Please design the block that gives a tilt hub its lower two screws. The hub bolts against the side of a launcher's rail, but the lower part of its flange hangs below the rail, facing nothing. Datum: the rail's underside and the face towards the hub. The rail is 25.4 mm wide. Its underside has a slot 12.7 mm in from that face, for a sliding M6 nut: the nut lies behind a 2.2 mm lip, is 4.5 mm thick, and the slot's floor is 8.2 mm deep. The hub's flange is 9.5 mm thick and reaches 23.6 mm below the rail. Its two M6 clearance holes lie 12.6 mm below the rail, 14 mm either side of the hub's centre, and take 20 mm screws. Each screw carries about 200 N sideways as the head tilts. Two blocks a year.

Square 6061-T6 bar of 25.4 mm already has the rail's width, so the block is a 50.8 mm length of it, faced to height.

The height comes from the screw that hangs it. At 22.8 mm, a standard M6 x 30 enters the rail by 7.2 mm: right through the nut, which ends at 6.7, and 1 mm short of the slot's floor. That screw passes a 6.6 mm hole in the middle.

The hub's screws reach 20 − 9.5 = 10.5 mm into the block. Its two M6 threads are 12 mm deep, with 3 mm more of drill depth. They sit 14 mm to either side and miss the middle hole. Below them 7.2 mm of metal remains, ample for 200 N.

The model, in build123d:

```python
"""Hub block. It hangs under the rail; x points away from the hub."""

from build123d import *

X, Y, Z = Vector(1, 0, 0), Vector(0, 1, 0), Vector(0, 0, 1)
CUT = Mode.SUBTRACT


def row(count, pitch):
    return [pitch * (k - (count - 1) / 2) for k in range(count)]


CLEAR = {2: 2.4, 3: 3.4, 4: 4.5, 5: 5.5, 6: 6.6, 8: 9}
UNF10 = 4.83
UNF10_PITCH = 0.794
PITCH = {2: 0.4, 3: 0.5, 4: 0.7, 5: 0.8, 6: 1, 8: 1.25, 10: 1.5, UNF10: UNF10_PITCH}
TAP_DRILL = {3: 2.5, 4: 3.3, 6: 5, UNF10: 4.05}
RAIL = 25.4
HALF = RAIL / 2
TILT_Z = 927
HEAD_LOW = 920.6
END_SCREWS = [(y, HEAD_LOW + HALF - TILT_Z) for y in row(2, 46)] + [(y, -19) for y in row(2, 28)]
HUB_BLOCK = (RAIL, 50.8, 22.8)


def on(origin, way=Z, across=None):
    """The place whose z points along way, and whose x points along across."""
    way = Vector(way).normalized()
    return Plane(origin, x_dir=across or (Y if abs(way.X) > 0.9 else X - way * way.X), z_dir=way).location


def block(x, y, z, r=0, about=Axis.Z, mode=Mode.ADD):
    """A box. Each size is a (from, to) pair or a width about 0; r rounds the edges along one axis."""
    spans = [s if isinstance(s, tuple) else (-s / 2, s / 2) for s in (x, y, z)]
    with BuildPart(mode=Mode.PRIVATE) as box:
        with Locations(tuple(sum(s) / 2 for s in spans)):
            Box(*(abs(b - a) for a, b in spans))
        if r:
            fillet(box.edges().filter_by(about), r)
    add(box.part, mode=mode)


def rod(d, starts, way, length, mode=Mode.ADD):
    """A cylinder from each start along way."""
    with Locations(*(on(s, way) for s in (starts if isinstance(starts, list) else [starts]))):
        Cylinder(d / 2, length, align=(Align.CENTER, Align.CENTER, Align.MIN), mode=mode)


def bore(d, starts, way, depth):
    rod(d, starts, way, depth, CUT)


def blind_thread(d, starts, way, depth):
    """A tapped hole, drilled three pitches deeper than its thread."""
    bore(d, starts, way, depth)
    bore(TAP_DRILL[d], starts, way, depth + 3 * PITCH[d])


w, length, h = HUB_BLOCK
with BuildPart() as part:
    block((0, w), length, (-h, 0))
    bore(CLEAR[6], (HALF, 0, 0), -Z, h)
    blind_thread(6, [(0, y, z + TILT_Z - HEAD_LOW) for y, z in END_SCREWS[2:]], X, 12)

result = part.part
```
